- Turning link between a robot's waist and shoulder; 400 a year, in a welding shop.
- Datum: waist axis at the waist reducer's mounting face. x left, y back, z up.
- Waist reducer, below: case 238, spigot 196, fifteen M8 on a 222 circle.
- Gear on that axis: 192 diameter, z 9 to 23. Its pinion: 66 diameter, z 8 to 24. The pinion's motor: axis 126 out, 146.25° from x; face z 44, pilot 80, four M6 on 100.
- Seal 50 × 65 × 8 from z 28.
- Shoulder axis: along x at y −100, z 200. Reducer face x 20: spigot 170, sixteen M8 on 196. Motor face x −65: pilot 110, four M8 on 145.
- Fixed stop pin: y 156, z −53 to −5, 27 across; 30 kN at ±172.5°.
- Arm buffers: x 25 to 49, 113 to 149 from the shoulder axis, faces 24 ahead of the arm's centre line and 40 behind it; they stop it 136° forward and 91° back.
- Harness: up the waist axis, through a bush in a bore of 53 above the seal. Two clamps on the back, each on two M5: 37.5 apart in x about x −31, z 261; 31 apart in z about x −42, z 78. Cable guide: two M6 at x 26, y 73 and 91, on a face at z 45.
- Dowels, 8 mm, on the reducers' screw circles: waist at 337.5° from x, shoulder straight above its axis.
- Setting pins, 4 mm: into the base at 40° from x, z −44; into the arm at y −96, z 325.
- Peaks: shoulder 1,380 N m, waist 610 N m.

Two reducers, two motors and a closed gear room have to share one stiff body. At 400 a year that is a sand casting, made on its side, with cores for the gear room and the shoulder room.

A low drum covers the gears and carries the waist motor on a boss. One cheek, 85 mm thick between its machined faces, rises from it. The shoulder motor enters from one side and the reducer from the other, so both seats lie on one axis.

The stops decide the material. A dog under the front edge meets the pin. Where it narrows to 14 mm it is 31 mm high, but the pin reaches only the lower 18 mm. Counted on these alone, 30 kN acting 6 mm further out gives about 310 MPa. Grey iron would break, so it is ductile iron, EN-GJS-500-7, which yields at 320 MPa. That leaves little to spare: as the pin bends, the force moves to the dog's lower edge, which can yield. The dog must be checked for cracks and bending after every blow. Two blocks on the cheek meet the arm's buffers face to face.

Draft is 1.2°, and the bored seats have 3 mm of stock for milling. A pocket under the shoulder motor saves weight.

CAD program (FreeCAD, mm):

```python
"""Turntable. Here z counts from the floor: the waist reducer's mounting face, the brief's datum, is at z 175."""

import math
import FreeCAD as App
import Part
from FreeCAD import Vector

X, Y, Z = Vector(1, 0, 0), Vector(0, 1, 0), Vector(0, 0, 1)
ORIGIN = Vector(0, 0, 0)
PITCH = {3: 0.5, 4: 0.7, 5: 0.8, 6: 1.0, 8: 1.25, 10: 1.5}  # metric coarse threads
LEAD = 0.5  # lead-in chamfer
STOCK = 3  # machining stock on castings
DRAFT = 1.2


def across(axis, origin=ORIGIN):
    """The plane square to an axis: (y, z) across X, (x, z) across Y, (x, y) across Z."""
    if axis == X:
        turn = App.Rotation(Vector(1, 1, 1), 120)
    elif axis == Y:
        turn = App.Rotation(X, 90)
    else:
        turn = App.Rotation()
    return App.Placement(origin, turn)


def polar(radius, angle):
    return radius * math.cos(math.radians(angle)), radius * math.sin(math.radians(angle))


def spots(axis, origin, points):
    return [across(axis, origin).multVec(Vector(*p)) for p in points]


def ring(axis, centre, circle, count, start=0.0, without=()):
    """Points on a bolt circle."""
    return spots(axis, centre, [polar(circle / 2, start + 360 * k / count) for k in range(count) if k not in without])


def belt_line(circles):
    """The outline drawn taut round circles (u, v, radius), which are listed anticlockwise."""
    normals = [math.degrees(math.atan2(b[1] - a[1], b[0] - a[0]) - math.acos((a[2] - b[2]) / math.dist(a[:2], b[:2])))
               for a, b in zip(circles, circles[1:] + circles[:1])]

    def on(c, angle):
        return Vector(*c[:2]) + Vector(*polar(c[2], angle))

    edges = []
    for k, c in enumerate(circles):
        first, last = normals[k - 1], normals[k]
        edges.append(Part.Arc(on(c, first), on(c, first + (last - first) % 360 / 2), on(c, last)).toShape())
        edges.append(Part.LineSegment(on(c, last), on(circles[(k + 1) % len(circles)], last)).toShape())
    return Part.Face(Part.Wire(edges))


def rounded(corners, through=None):
    """A polygon of corners (u, v) or (u, v, radius); its last side can be an arc through a point."""
    bends = []
    for k, c in enumerate(corners):
        p = Vector(*c[:2])
        if len(c) > 2:
            a = (Vector(*corners[k - 1][:2]) - p).normalize()
            b = (Vector(*corners[(k + 1) % len(corners)][:2]) - p).normalize()
            half = a.getAngle(b) / 2
            reach = c[2] / math.tan(half)
            middle = (a + b).normalize() * (c[2] / math.sin(half) - c[2])
            bends.append([p + a * reach, p + middle, p + b * reach])
        else:
            bends.append([p])
    edges = []
    for k, bend in enumerate(bends):
        following = bends[(k + 1) % len(bends)]
        if len(bend) > 1:
            edges.append(Part.Arc(*bend).toShape())
        if through and k == len(bends) - 1:
            edges.append(Part.Arc(bend[-1], Vector(*through), following[0]).toShape())
        else:
            edges.append(Part.LineSegment(bend[-1], following[0]).toShape())
    return Part.Face(Part.Wire(edges))


def oblong(u0, u1, v0, v1, radius):
    return rounded([(u, v, radius) for u, v in ((u0, v0), (u1, v0), (u1, v1), (u0, v1))])


def prism(outline, axis, start, end, draft=0.0):
    """An outline across an axis, drawn from start to end; with draft it narrows toward the end."""
    place, way = across(axis, axis * start).toMatrix(), axis * (end - start)
    face = outline.transformed(place)
    if draft:
        narrow = outline.makeOffset2D(-abs(end - start) * math.tan(math.radians(draft)), 2)
        narrow = narrow.transformed(place).translated(way)
        return Part.makeLoft([face.Wires[0], narrow.Wires[0]], True, True)
    return face.extrude(way)


def parted(outline, axis, low, high):
    """An outline drawn to both sides of the mould's parting, with draft."""
    return prism(outline, axis, 0, low, DRAFT).fuse(prism(outline, axis, 0, high, DRAFT)).removeSplitter()


def turned(profile, axis=Z, centre=ORIGIN):
    """A profile of corners (radius, height) or (radius, height, fillet), revolved about an axis."""
    solid = rounded(profile).transformed(across(Y).toMatrix()).revolve(ORIGIN, Z, 360)
    return solid.transformed(App.Placement(centre, App.Rotation(Z, axis)).toMatrix())


def flat(outline, height=2 * STOCK):
    """A face or pocket, milled from above down to an outline that lies in place."""
    return outline.extrude(Z * height)


def seat(way, centre, steps, above):
    """A stepped bore: steps (diameter, depth) or (diameter, depth, lead-in)."""
    profile, top = [(0, above)], 0
    for k, (d, depth, *lead) in enumerate(steps):
        if lead:
            profile += [(d / 2 + lead[0], above)] * (k == 0) + [(d / 2 + lead[0], -top), (d / 2, -top - lead[0])]
        else:
            profile.append((d / 2, -top if k else above))
        profile.append((d / 2, -depth))
        top = depth
    return turned(profile + [(0, -top)], way, centre)


def holes(way, points, d, drill, depth, spare, above=0.0, tip=140):
    """Blind holes that are tapped or reamed; the drill goes deeper by spare, and tip is the angle of its point."""
    point = drill / 2 / math.tan(math.radians(tip / 2))
    profile = [(0, above), (d / 2, above), (d / 2, -depth), (drill / 2, -depth), (drill / 2, -depth - spare), (0, -depth - spare - point)]
    return [turned(profile, way, p) for p in points]


def tapped(way, points, size, depth, fine=None, spare=1.5, above=0.0):
    pitch = fine or PITCH[size]
    return holes(way, points, size, round(size - pitch + 0.001, 1), depth, max(3 * pitch, spare), above)


GREASE_PLUG = (10, 1, 8)
ZERO_PIN = 4  # at each axis's zero, a setting pin of this size passes through one link into the next


def grease_port(way, point, length, above=0.0):
    """A passage of this length into a gear room, tapped at its mouth for a plug."""
    d, pitch, long = GREASE_PLUG
    return tapped(way, [point], d, long + 2, fine=pitch, spare=length - long - 2, above=above)


def zero_hole(way, point, depth):
    return Part.makeCylinder(ZERO_PIN / 2, depth, point, -way)


def dowel_hole(way, points, d, depth):
    """For the dowel that clocks a joint: on its bolt circle, in the face that looks along way."""
    return holes(way, points, d, d - 0.2, depth, 1.5)


SHOULDER_HEIGHT, SHOULDER_AHEAD = 375, 100
ARM_FORWARD, ARM_BACK = 135, 90  # shoulder limits, from upright
OVERRUN = 1  # the buffers of shoulder and elbow touch this far beyond the limits
J2 = Vector(0, -SHOULDER_AHEAD, SHOULDER_HEIGHT)

BIG_SERVO = dict(pilot=110, circle=145, screw=8)
MID_SERVO = dict(pilot=80, circle=100, screw=6)
CONDUIT = 28.5
LOOP_CLAMP = CONDUIT  # bores of the clamps
SMALL_CLAMP = 22
DRUM_BORE = 53
WAIST_CASE = dict(seat=175, diameter=238, spigot=196, circle=222)
MODULE = 1.5
CENTRE_TEETH = 126
PINION_TEETH = 42
GEAR_Z = (184, 198)
PINION_Z = (183, 199, 213)
WAIST_MOTOR_ANGLE, WAIST_MOTOR_Z = 146.25, 219
WAIST_MOTOR_AT = Vector(*polar(MODULE * (CENTRE_TEETH + PINION_TEETH) / 2, WAIST_MOTOR_ANGLE), WAIST_MOTOR_Z)
LIP_SEAL = (50, 65, 8)
DISC_RADIUS, DISC_Z, DRUM_RADIUS, DRUM_TOP, GEAR_ROOM_TOP = 137, (172, 189), 122, 223, 203
SKIRT_LOW, SKIRT_ANGLE = 151, 38
WAIST_DOG = [(15, 126), (15, 136), (7, 150), (6.6, 165)]  # half width, radius
MARK_ANGLE, MARK_LOW, MARK_Z = 40, 126, 131  # zero-mark lug under the disc, and its pin hole
CHEEK_RADIUS, CHEEK_X, CHEEK_BACK = 117, (-65, 20), -34
SHOULDER_CASE = dict(diameter=216, spigot=170, circle=196)
SHOULDER_BUFFER = dict(radii=(113, 149), thick=20)
SHOULDER_DOG = (-4, 20)
SHOULDER_BLOCKS, SHOULDER_BLOCK_THICK = [(0, 56), (-12, 48)], 28  # front and rear: from and to x
TOP_MARK, TOP_PIN = (9, 132), (4, 125)  # zero-mark lug on the cheek: half width, reach; its pin hole
GUIDE_X = 56
GUIDE_Y = (14, 100)
GUIDE_Z = 220
GUIDE_FOOT = (14, 64)  # where the foot ends in x and begins in y
GUIDE_SCREWS = [(26, 73), (26, 91)]
LOOP_PAD, MOTOR_CLAMP_AT = (-31, 12, 436), (-42, 253)  # on the cheek's back: the foot of the loop's clamp; x and z of the clamp for the turntable's motors
MARK_WAY = Vector(*polar(1, MARK_ANGLE))


def stop_outline(buffer, dog, side, thick, clear):
    """A stop block's outline about its joint, outside the radius clear: it meets the buffer on one side of the dog when the arm points up."""
    face = dog[side > 0] + side * buffer["thick"]
    low, high = sorted((face, face + side * thick))
    reach = buffer["radii"][1] - 1
    foot = [(u, math.sqrt(clear ** 2 - u ** 2)) for u in (low, (low + high) / 2, high)]
    return rounded([foot[2], (high, reach, 3), (low, reach, 3), foot[0]], through=foot[1])


def on_cheek(x, y, z):
    """A point of a face that stands at y on the parting and falls away with the draft."""
    return Vector(x, y - abs(x) * math.tan(math.radians(DRAFT)), z)


CHEEK_OUT = Vector(*polar(1, 90 + DRAFT))


def clamp_taps(bore, foot, along, depth):
    """For the two M5 screws of a block clamp."""
    return tapped(CHEEK_OUT, [foot + along * (side * (bore + 9) / 2) for side in (-1, 1)], 5, depth)


CHEEK_TAPS = [clamp_taps(LOOP_CLAMP, on_cheek(*LOOP_PAD), CHEEK_OUT.cross(Z), 13),
              clamp_taps(SMALL_CLAMP, on_cheek(MOTOR_CLAMP_AT[0], CHEEK_BACK, MOTOR_CLAMP_AT[1]), Z, 9)]
WAIST_CASE_PIN = dowel_hole(-Z, ring(Z, Z * WAIST_CASE["seat"], WAIST_CASE["circle"], 1, WAIST_MOTOR_ANGLE + 191.25), 8, 11)
SHOULDER_CASE_PIN = dowel_hole(X, ring(X, J2 + X * CHEEK_X[1], SHOULDER_CASE["circle"], 1, 90), 8, 11)
TURNTABLE_ZEROS = [zero_hole(MARK_WAY, MARK_WAY * (DISC_RADIUS - 2) + Z * MARK_Z, DISC_RADIUS - DRUM_RADIUS - 2),
                   zero_hole(X, J2 + Vector(CHEEK_X[1] + 1, *TOP_PIN), CHEEK_X[1] + 5)]
WAIST_CASE_RING = ring(Z, Z * WAIST_CASE["seat"], WAIST_CASE["circle"], 16, WAIST_MOTOR_ANGLE, without=[0])
SHOULDER_CASE_RING = ring(X, J2 + X * CHEEK_X[1], SHOULDER_CASE["circle"], 16, 11.25)
GUIDE_TAPS = tapped(Z, spots(Z, Z * GUIDE_Z, GUIDE_SCREWS), 6, 10)
WAIST_FILLER = grease_port(Z, Vector(70, 20, DRUM_TOP - 1), DRUM_TOP - GEAR_ROOM_TOP, above=2)
SHOULDER_VENT = grease_port(-X, J2 + Vector(CHEEK_X[0], 0, 73), 30)
TURNTABLE_CUTS = [
    # waist reducer seat
    seat(-Z, Z * DISC_Z[0], [(WAIST_CASE["diameter"] + 2, WAIST_CASE["seat"] - DISC_Z[0]), (WAIST_CASE["spigot"], GEAR_Z[1] + 3 - DISC_Z[0], 1)], above=2),
    # lip seal seat
    seat(-Z, Z * GEAR_ROOM_TOP, [(LIP_SEAL[1], LIP_SEAL[2], LEAD), (DRUM_BORE, DRUM_TOP + 1 - GEAR_ROOM_TOP)], above=1),
    # waist case screws
    tapped(-Z, WAIST_CASE_RING, 8, 18),
    # waist motor face, seat and screws
    flat(oblong(-46, 62, -62, 62, 11).rotated(ORIGIN, Z, WAIST_MOTOR_ANGLE).translated(WAIST_MOTOR_AT)),
    seat(Z, WAIST_MOTOR_AT, [(MID_SERVO["pilot"], 4, LEAD), (70, WAIST_MOTOR_Z - PINION_Z[0] + 2)], above=0.5),
    tapped(Z, ring(Z, WAIST_MOTOR_AT, MID_SERVO["circle"], 4, WAIST_MOTOR_ANGLE + 45), MID_SERVO["screw"], 12),
    # cable guide face and screws
    flat(oblong(GUIDE_FOOT[0] - 5, GUIDE_X + 4, GUIDE_FOOT[1] - 4, GUIDE_Y[1] + 5, 11).translated(Z * GUIDE_Z)),
    GUIDE_TAPS,
    # zero mark
    flat(oblong(-24, 34, J2.y - 16, J2.y + 16, 11).translated(Z * (SHOULDER_HEIGHT + TOP_MARK[1]))),
    # shoulder reducer seat and case screws
    seat(X, J2 + X * (CHEEK_X[1] + 2), [(SHOULDER_CASE["diameter"] + 2, 2), (SHOULDER_CASE["spigot"], 30, 1)], above=1),
    tapped(X, SHOULDER_CASE_RING, 8, 19),
    # shoulder motor seat and screws
    seat(-X, J2 + X * (CHEEK_X[0] - 2), [(180, 2), (BIG_SERVO["pilot"], 26, LEAD)], above=1),
    tapped(-X, ring(X, J2 + X * CHEEK_X[0], BIG_SERVO["circle"], 4, 45), BIG_SERVO["screw"], 15),
    WAIST_FILLER, SHOULDER_VENT, WAIST_CASE_PIN, SHOULDER_CASE_PIN, *CHEEK_TAPS, *TURNTABLE_ZEROS]


def sloped(low, high, reach=200):
    """A slab between two heights whose top falls away from the parting at x = 0."""
    fall = reach * math.tan(math.radians(DRAFT))
    return prism(rounded([(-reach, low), (reach, low), (reach, high - fall), (0, high), (-reach, high - fall)]), Y, -reach, reach)


def cheek_outline():
    radius, centre = CHEEK_RADIUS + 1, Vector(J2.y, J2.z)
    # The front line starts on the circle and leaves it a little lower
    start = centre + Vector(*polar(radius, 208))
    way = (Vector(-146, 214) - start).normalize()
    front = start + way * (2 * (centre - start).dot(way))
    back = J2.z - math.sqrt(radius ** 2 - (CHEEK_BACK - J2.y) ** 2)
    return rounded([(front.x, front.y), (-146, 214, 30), (-112, 182), (CHEEK_BACK, 182), (CHEEK_BACK, back)],
                   through=(J2.y, J2.z + radius))


def turntable_pattern():
    """The turntable's outside as cast; it parts at x = 0."""
    boss = (WAIST_MOTOR_AT.x, WAIST_MOTOR_AT.y, 60)
    drum = prism(belt_line([(0, 0, DRUM_RADIUS), (0, 100, 32), boss]), Z, DISC_Z[0], DRUM_TOP + 1)
    drum = drum.common(sloped(DISC_Z[0], DRUM_TOP + 1))

    rim = Part.makeCylinder(DISC_RADIUS, DISC_Z[1] - DISC_Z[0], Z * DISC_Z[0]).common(sloped(*DISC_Z))

    skirt = turned([(DRUM_RADIUS, SKIRT_LOW), (DISC_RADIUS - 2, SKIRT_LOW), (DISC_RADIUS - 1, DISC_Z[0] + 2), (DRUM_RADIUS, DISC_Z[0] + 2)])
    skirt = skirt.common(prism(rounded([(0, 0), polar(200, -90 - SKIRT_ANGLE), polar(200, -90 + SKIRT_ANGLE)]), Z, 0, DRUM_TOP))

    dog = parted(oblong(-WAIST_DOG[-1][1], -WAIST_DOG[0][1], SKIRT_LOW + 1, DISC_Z[1] - 6, 3), X, -20, 20)
    dog = dog.common(prism(rounded([(side * half, -r) for side in (1, -1) for half, r in WAIST_DOG[::side]]), Z, SKIRT_LOW, DISC_Z[1]))

    mark = prism(oblong(DRUM_RADIUS, DISC_RADIUS - 2, -12, 12, 3), Z, DISC_Z[0] + 2, MARK_LOW, DRAFT).rotated(ORIGIN, Z, MARK_ANGLE)

    cheek = parted(cheek_outline(), X, CHEEK_X[0] - 2, CHEEK_X[1] + 2).Solids[0]
    cheek = cheek.makeFillet(6, min(cheek.Faces, key=lambda f: f.CenterOfMass.x).Edges)

    table = drum
    for piece in (rim, skirt, dog, mark, cheek):
        table = table.fuse(piece).removeSplitter()

    # Where the cheek stands on the drum's top
    foot = [e for e in table.Edges
            if CHEEK_X[0] - 3 < e.CenterOfMass.x < CHEEK_X[1] + 3
            and -DRUM_RADIUS < e.CenterOfMass.y < CHEEK_BACK
            and DRUM_TOP - 3 < e.CenterOfMass.z < DRUM_TOP + 1]
    table = table.makeFillet(5, foot)

    pieces = [parted(oblong(J2.y - TOP_MARK[0], J2.y + TOP_MARK[0], J2.z + CHEEK_RADIUS - 6, J2.z + TOP_MARK[1] + STOCK, 2), X, -4, CHEEK_X[1] + 1)]
    for side, angle, (low, high) in zip((-1, 1), (90 + ARM_FORWARD + OVERRUN, 90 - ARM_BACK - OVERRUN), SHOULDER_BLOCKS):
        outline = stop_outline(SHOULDER_BUFFER, SHOULDER_DOG, side, SHOULDER_BLOCK_THICK, SHOULDER_CASE["diameter"] / 2 + 3)
        block = parted(outline, X, low, high) if low else prism(outline, X, 0, high, DRAFT)
        pieces.append(block.rotated(ORIGIN, X, angle - 90).translated(J2))
    pieces.append(parted(oblong(LOOP_PAD[1] - 30, LOOP_PAD[1], LOOP_PAD[2] - 17, LOOP_PAD[2] + 17, 2), X, 2 * LOOP_PAD[0] + 2, 6))
    for piece in pieces:
        table = table.fuse(piece).removeSplitter()

    # A lightening pocket under the motor
    return table.cut(prism(rounded([(-50, 232, 8), (-50, 272, 8), (-100, 262), (-158, 274, 8), (-136, 232, 8)]), X, CHEEK_X[0] - 3, -1, 2))


def turntable_cores():
    """The gear room, and the room for the shoulder reducer and its input gear."""
    radius, spigot, pilot = (d / 2 - STOCK for d in (WAIST_CASE["spigot"], SHOULDER_CASE["spigot"], BIG_SERVO["pilot"]))
    return [turned([(0, DISC_Z[0] - 1), (radius + 0.5, DISC_Z[0] - 1), (radius, GEAR_ROOM_TOP, 3), (0, GEAR_ROOM_TOP)]),
            turned([(0, 30), (spigot + 0.5, 30), (spigot - 2, -42, 8), (pilot, -42), (pilot - 1, -80), (0, -80)], X, J2)]


table = turntable_pattern()
for cut in turntable_cores() + TURNTABLE_CUTS:
    table = table.cut(cut)

result = table.removeSplitter()
Part.show(result)
```
